The arm of this impact sprinkler is thrown aside by the jet, returns by spring and strikes the frame.

Datum: pivot axis, z = 0 on the 9.2 mm boss it turns on. The pin is 4 mm; a cap limits the hub at z = 26.5. The 3.5 mm jet starts on the axis at z = −18 and rises at 27° toward −x, in the plane y = 0. Its nozzle ends 29 mm along.

The frame's legs stand at x = ±13 to ±18, y = −3 to 3; above z = 5 the front of the −x leg is cut back to y = −1.3, to make way for the arm's neck. At rest the arm bears on the −x leg's face at y = −3, and it swings anticlockwise, seen from above. The spring is 0.9 mm wire, 16.7 mm inside when wound; its lower end turns inward at z = 10.2 and pulls with 10 N mm at rest.

The jet's force is 3.7 N at 2 bar and 9 N at 5 bar. Stay within 85 mm radius. Sandy water, sun, no grease. 300,000 a year.

The arm must start at 2 bar without swinging too far at 5, so its vane takes only about 60% of the jet: the nose stands 0.3 mm past the centre. The vane turns that water through a window into a spoon with a quarter bend. At 2 bar the reaction is 2.2 N at about 65 mm, or 140 N mm, against 10 N mm from the spring. A pad on the bar ends the swing at 127°.

The spoon reaches about 74 mm. A round weight, 16.8 mm across and 41.3 mm out, is its counterweight on the other side.

The hub is 25.9 mm long for a steady arm, with 0.3 mm of play on the pin and 0.6 mm endways. A skirt hangs 3 mm over the boss against sand. The spring sits round a 16.2 mm drum with a slot for its end.

I mould it in acetal on a stepped parting. The window keeps vane and spoon from overlapping along the pull, and pockets keep the beam's walls thin.

The part in FreeCAD (millimetres):

```python
"""Swing arm."""

import FreeCAD as App
import Part
from FreeCAD import Vector
from math import copysign, cos, radians, sin, tan

DRAFT, LEAST_DRAFT = 1, 0.6
PLAY = 0.3
EDGE = 0.4  # broken edges and lead-ins
BOSS_H = 30
MAIN_Z = 12
MAIN_RISE = 27
LEG_W = 6
WEB_X = 13.2
WEB_T = 2.6
ANVIL_TOP = 35  # the arm strikes the main branch's leg at its root; above that, the flange makes way for the arm's neck
PIN_D = 4
ARM_FRONT, ARM_BACK, ARM_WALL = -7.8, 2.5, 1.8
HUB_D, HUB_H, THRUST_D = 8.4, 25.9, 6.8
SKIRT_D, SKIRT_BORE, SKIRT_L = 13.6, 10, 3
LOWER_D, UPPER_D, HUB_LOW, HUB_HIGH, GROOVE_LOW, GROOVE_HIGH = 16.2, 19.4, 0.5, 9, 2.7, 6.8
DRUM_D, DRUM_H, DRUM_WALL, POST_W, POST_H = 16.2, 16, 1.5, 2.2, 12.2
BEAM_ROOT, BEAM_CREST, RIB_X, NOTCH_X = -11.6, (-21.5, 14.4), -13.4, -18.4
BEAM_POCKET = [(-44.5, 15.8), (-29.5, 7.4), (-24.5, 9.4), (RIB_X, 4.1), (RIB_X, 8.4), (-21.5, 12.3)]
POCKET_END, POCKET_SLOPE = 0.6, 5  # the pocket grows shallow toward the neck
BACK_POCKET = [(-48.5, 16.4), (-26.8, 5.2), (-23, 7.5), (-20.6, 6.3), (-20.6, 12.4)]
KNUCKLE_AT, KNUCKLE_D, KNUCKLE_L = (-14.2, 9.5), 6, 5.5
BAR_FRONT, BAR_BACK, BAR_X, BAR_RISE, BAR_H, BAR_PAD_L = 3.8, 9, 12, 14.5, 11.2, 5.5
BAR_RIB = 3.6  # above and below the pocket in its back
WEIGHT_D, WEIGHT_X, WEIGHT_Z, WEIGHT_FRONT, WEIGHT_BACK, WEIGHT_RECESS_D = 16.8, 41.3, 16.7, 2, 11.5, 12.4
BUFFER = (9.5, 13.3, 1.2, 3.2)
BUFFER_T = 1
ARCH, SPOON_START, VANE_END, WINDOW_END, BEAM_END, BEND_START = (31, 10.4), 31.8, 46, 59, 60.5, 69.3
SPOON_TOP, SPOON_BOTTOM, CHANNEL_TOP, FLOOR_START, FLOOR_END, FLOOR_T = 9.8, -8.4, 6.6, -4.3, -6.2, 2.3
CHIN_Y = -4
VANE_NOSE, VANE_TAIL, VANE_BACK = 0.3, -1.6, 0.6  # the vane draws the arm in with 60% of the jet; the whole jet would fling it on its buffer
VANE_HEEL = SPOON_START + 2, -0.3  # the nose is bevelled on the drive face; the back runs with the jet
COIL_WIRE = 0.9
COIL_BEND = 1.5
COIL_START = 245
COIL_SEAT, SLOT_W = 9.8, 1.4  # the floor and width of the hub's slot


def slope(angle):
    return tan(radians(angle))


# the main jet, seen from the arm: its origin, the way it runs and the way up from it
JET = Vector(0, 0, MAIN_Z - BOSS_H)
ALONG = Vector(-cos(radians(MAIN_RISE)), 0, sin(radians(MAIN_RISE)))
ABOVE = Vector(sin(radians(MAIN_RISE)), 0, cos(radians(MAIN_RISE)))


def jet_point(along, y, above):
    return JET + ALONG * along + ABOVE * above + Vector(0, y, 0)


def beside(along, above):
    """(x, z) of a point that lies along the jet and above its axis."""
    point = jet_point(along, 0, above)
    return point.x, point.z


def box(x0, x1, z0, z1):
    return [(x0, z0), (x1, z0), (x1, z1), (x0, z1)]


def polygon(points):
    """The face within a list of corners."""
    return Part.Face(Part.makePolygon([*points, points[0]]))


def turned(*outline):
    """A solid of revolution about z from (radius, z) corners."""
    return polygon([Vector(r, 0, z) for r, z in outline]).revolve(Vector(0, 0, 0), Vector(0, 0, 1), 360)


def profile(outline, rounds, inset, z):
    """The wire of an outline at height z, with its sides moved in by inset."""
    points = [Vector(x, y, 0) for x, y in outline]
    following = points[1:] + points[:1]
    steps = [(b - a).normalize() for a, b in zip(points, following)]
    up = Vector(0, 0, copysign(1, sum(a.cross(b).z for a, b in zip(points, following))))
    corners = []
    for i, point in enumerate(points):
        before, after = steps[i - 1], steps[i]
        n1, n2 = up.cross(before), up.cross(after)
        corner = point + (n1 + n2) * (inset / (1 + n1.dot(n2))) + Vector(0, 0, z)
        if i in rounds:
            radius = rounds[i] - copysign(inset, inset * before.cross(after).dot(up))
            half = before.getAngle(after) / 2
            reach = radius * tan(half)
            middle = corner + (after - before).normalize() * (radius / cos(half) - radius)
            corners.append((corner - before * reach, middle, corner + after * reach))
        else:
            corners.append((corner, None, corner))
    edges = []
    for (start, middle, end), (target, _, _) in zip(corners, corners[1:] + corners[:1]):
        if middle is not None:
            edges.append(Part.Arc(start, middle, end).toShape())
        edges.append(Part.LineSegment(end, target).toShape())
    return Part.Wire(edges)


def raised(outline, z0, z1, angle=DRAFT, rounds=None):
    """An outline extruded from z0 to z1, narrowing by the draft angle; rounds gives corners a radius, by their number."""
    rounds = rounds or {}
    inset = abs(z1 - z0) * slope(angle)
    return Part.makeLoft([profile(outline, rounds, 0, z0), profile(outline, rounds, inset, z1)], True, True)


def drawn(outline, y0, y1, angle=DRAFT, rounds=None):
    """A side outline (x, z) extruded from y0 to y1 with draft; rounds gives corners a radius, by their number."""
    return raised(outline, -y0, -y1, angle, rounds).rotated(Vector(0, 0, 0), Vector(1, 0, 0), 90)


def arm_front():
    """All that lies in front of the arm's parting, which steps round both frame legs."""
    leg, far = -LEG_W / 2, 100
    parting = [(-far, ARM_BACK), (NOTCH_X - 0.5, ARM_BACK), (NOTCH_X, leg), (0.8 - WEB_X, leg), (1.4 - WEB_X, 0), (UPPER_D / 2 + 0.2, 0),
               (BAR_X - 0.5, BAR_FRONT), (far, BAR_FRONT), (far, -far), (-far, -far)]
    front = polygon([Vector(x, y, -far) for x, y in parting]).extrude(Vector(0, 0, 2 * far))
    return front.fuse(drawn(box(NOTCH_X - 1, 2 - WEB_X, ANVIL_TOP + 0.5 - BOSS_H, far), leg - 1, -WEB_T / 2 - PLAY))


def across_jet(outline, top=12):
    """A plan (along the jet, y), extruded square to the jet from below the spoon up to top."""
    return polygon([jet_point(along, y, top) for along, y in outline]).extrude(ABOVE * -(12 + top))


def spoon_bend(start, wall=0):
    """The deflector's plan, extruded square to the jet: straight from start, then a quarter turn."""
    front, r = ARM_FRONT + wall, ARM_BACK - ARM_FRONT - wall
    middle = jet_point(BEND_START + r * sin(radians(45)), ARM_BACK - r * cos(radians(45)), 12)
    plan = [(start, front), (BEND_START, front), (BEND_START + r, ARM_BACK), (BEND_START + r, ARM_BACK + 2), (start - 1, ARM_BACK + 2)]
    a, b, c, d, e = [jet_point(along, y, 12) for along, y in plan]
    wire = Part.Wire([
        Part.LineSegment(a, b).toShape(),
        Part.Arc(b, middle, c).toShape(),
        Part.LineSegment(c, d).toShape(),
        Part.LineSegment(d, e).toShape(),
        Part.LineSegment(e, a).toShape(),
    ])
    return Part.Face(wire).extrude(ABOVE * -24)


def jet_channel(y0, y1):
    """The room between the spoon's floor and roof."""
    channel = [(SPOON_START - 2, FLOOR_START), (WINDOW_END + 2, FLOOR_END), (WINDOW_END + 2, CHANNEL_TOP), (SPOON_START - 2, CHANNEL_TOP)]
    return drawn([beside(*p) for p in channel], y0, y1)


def back_hollows():
    """The inside of the deflector, the jet's way behind the vane, and the pocket in the back of the beam."""
    plan = [(SPOON_START - 3, VANE_BACK), (VANE_END + 1, VANE_BACK), (VANE_END + 2, ARM_BACK), (SPOON_START - 3, ARM_BACK)]
    bypass = jet_channel(ARM_BACK, VANE_NOSE).common(across_jet(plan))
    hollow = drawn([beside(*p) for p in box(VANE_END, BEND_START + 12, FLOOR_END - 0.3, SPOON_TOP - FLOOR_T)], ARM_BACK, ARM_FRONT)
    hollow = hollow.common(spoon_bend(WINDOW_END - EDGE, ARM_WALL))
    return [hollow, bypass, drawn(BACK_POCKET, ARM_BACK, -LEG_W / 2, rounds={0: 0.6, 1: 1, 3: 0.6, 4: 0.6})]


def spoon_window():
    """The room before the vane and the window beyond it."""
    front, back = ARM_FRONT - 1, ARM_BACK + 1
    plan = [(SPOON_START - 3, front), (WINDOW_END + 0.1, front), (WINDOW_END - 0.2, back), (VANE_END + 0.3, back),
            (VANE_END, VANE_TAIL), VANE_HEEL, (SPOON_START, VANE_NOSE), (SPOON_START - 3, VANE_NOSE)]
    return jet_channel(front + 0.5, back - 0.5).common(across_jet(plan))


def spoon_and_beam():
    low, high, front, end = HUB_LOW + 0.1, HUB_HIGH - 0.1, ARM_FRONT - 1, BEND_START + ARM_BACK - ARM_FRONT + 0.2
    spoon = [ARCH, (SPOON_START, CHANNEL_TOP - 0.5), (SPOON_START, FLOOR_START - FLOOR_T), (BEAM_END, SPOON_BOTTOM), (end, SPOON_BOTTOM), (end, SPOON_TOP), (BEAM_END, SPOON_TOP)]
    outline = [(0, high), (0, low), (BEAM_ROOT, low), *(beside(*p) for p in spoon), BEAM_CREST, (BEAM_ROOT, high)]
    tip = across_jet(box(BEND_START, end + 1, front, ARM_BACK + 1)).cut(spoon_bend(WINDOW_END))
    chin = [(WINDOW_END - 0.5, ARM_FRONT), (SPOON_START + 1.5, CHIN_Y), (SPOON_START - 1, VANE_NOSE), (SPOON_START - 1, front), (WINDOW_END - 0.5, front)]

    beam = drawn(outline, ARM_BACK, ARM_FRONT, rounds={2: 8, 3: 1.5, 7: 3, 8: 3, 10: 12})
    beam = beam.cut(tip).cut(across_jet(chin, 0)).cut(spoon_window())

    # a round boss on the neck
    x, z = KNUCKLE_AT
    beam = beam.fuse(Part.makeCone(KNUCKLE_D / 2, KNUCKLE_D / 2 - KNUCKLE_L * slope(DRAFT), KNUCKLE_L, Vector(x, 0, z), Vector(0, -1, 0)))

    floor = ARM_FRONT + POCKET_END
    depth = [(RIB_X + 1, ARM_FRONT - 1), (RIB_X + 1, floor - slope(POCKET_SLOPE)), (RIB_X - 40, floor + 40 * slope(POCKET_SLOPE)), (RIB_X - 40, ARM_FRONT - 1)]
    pocket = drawn(BEAM_POCKET, ARM_FRONT, ARM_FRONT + ARM_WALL, rounds={0: 0.3, 1: 4, 2: 4, 3: 1, 4: 1.2, 5: 9})
    beam = beam.cut(pocket.common(polygon([Vector(x, y, 0) for x, y in depth]).extrude(Vector(0, 0, 20))))

    for hollow in back_hollows():
        beam = beam.cut(hollow)
    return beam.common(arm_front())


def bar_and_weight():
    low, high, r, recess = HUB_LOW + 0.1, HUB_HIGH - 0.1, WEIGHT_D / 2, WEIGHT_RECESS_D / 2

    def bar(x0, x1, inset):
        return [(x, low + (x - BAR_X) * slope(BAR_RISE) + z) for x, z in box(x0, x1, inset, BAR_H - inset)]

    def at_weight(solid):
        return solid.rotated(Vector(0, 0, 0), Vector(1, 0, 0), -90).translated(Vector(WEIGHT_X, 0, WEIGHT_Z))

    weight = turned((0, WEIGHT_FRONT + 0.3), (recess - 0.2, WEIGHT_FRONT + 0.3), (recess, WEIGHT_FRONT), (r - 0.3, WEIGHT_FRONT), (r - 0.05, WEIGHT_FRONT + 0.3),
                    (r, BAR_FRONT), (r - 0.1, WEIGHT_BACK), (0, WEIGHT_BACK))
    core = turned((0, WEIGHT_FRONT + 3.5), (recess - 0.1, WEIGHT_FRONT + 3.5), (recess, WEIGHT_BACK), (0, WEIGHT_BACK))
    return (
        drawn([(0, low), *bar(BAR_X, WEIGHT_X + 2, 0), (UPPER_D / 2 + 0.3, high), (0, high)], 0, BAR_BACK)
        .cut(drawn(bar(BAR_X + 1.5, WEIGHT_X - 4, BAR_RIB), BAR_BACK, BAR_FRONT + FLOOR_T))
        .cut(arm_front())
        .fuse(drawn(bar(BAR_X + 0.2, BAR_X + BAR_PAD_L, EDGE), BAR_FRONT, LEG_W / 2 + PLAY, 10))  # meets the rear leg if the arm is forced
        .fuse(drawn(box(*BUFFER), BAR_BACK, BAR_BACK + BUFFER_T))
        .fuse(at_weight(weight))
        .cut(at_weight(core))  # cored from the back
    )


skirt, drum, deck, hub = SKIRT_D / 2, DRUM_D / 2, HUB_HIGH + 0.1, HUB_D / 2

arm = spoon_and_beam().fuse(bar_and_weight())
arm = arm.fuse(turned((0, HUB_LOW), (SKIRT_BORE / 2, HUB_LOW), (SKIRT_BORE / 2 + 0.1, -SKIRT_L), (skirt, -SKIRT_L), (skirt + 0.1, HUB_LOW - 0.1),
                      (LOWER_D / 2, HUB_LOW), (LOWER_D / 2, GROOVE_LOW + 0.5), (0, GROOVE_LOW + 0.5)))
arm = arm.fuse(turned((0, GROOVE_HIGH - 0.5), (UPPER_D / 2, GROOVE_HIGH - 0.5), (UPPER_D / 2, HUB_HIGH), (UPPER_D / 2 - 0.3, deck), (drum, deck),
                      (drum - 0.1, DRUM_H), (drum - DRUM_WALL + 0.1, DRUM_H), (drum - DRUM_WALL, deck), (0, deck)))

# the groove between the flanges, front and back
arm = arm.cut(drawn(box(RIB_X + 2.6, BAR_X, GROOVE_LOW, GROOVE_HIGH), 0, -UPPER_D, -DRAFT))
arm = arm.cut(drawn(box(RIB_X, UPPER_D / 2 - 0.7, GROOVE_LOW, GROOVE_HIGH), 0, UPPER_D, -DRAFT))
arm = arm.fuse(drawn(box(BEAM_ROOT + 0.2, UPPER_D / 2 - 0.2, GROOVE_LOW - 0.2, GROOVE_HIGH + 0.2), -ARM_WALL / 2, ARM_WALL / 2, 0))

arm = arm.fuse(turned((0, 0), (THRUST_D / 2, 0), (THRUST_D / 2 + 0.2, 1), (hub, 1), (hub, HUB_HIGH), (hub - 0.5, HUB_H), (0, HUB_H)))

# beside the spring's slot
post = box(-POST_W / 2, POST_W / 2, -drum - POST_W / 2, -drum + POST_W / 2)
arm = arm.fuse(raised(post, HUB_HIGH, POST_H, rounds={0: 0.5, 1: 0.5, 2: 0.5, 3: 0.5}))

# the slot for a leg of the arm spring; the leg pulls on the wall next to the coil
slot_wall = COIL_BEND - COIL_WIRE / 2
slot = raised(box(drum - 3, drum + 1, slot_wall, slot_wall + SLOT_W), COIL_SEAT, DRUM_H + 1, -LEAST_DRAFT)
arm = arm.cut(slot.rotated(Vector(0, 0, 0), Vector(0, 0, 1), COIL_START))

bore = (PIN_D + PLAY) / 2
arm = arm.cut(turned((0, -1), (bore, -1), (bore, HUB_H - EDGE), (bore + EDGE, HUB_H), (0, HUB_H)))

result = arm.removeSplitter()
Part.show(result)
```
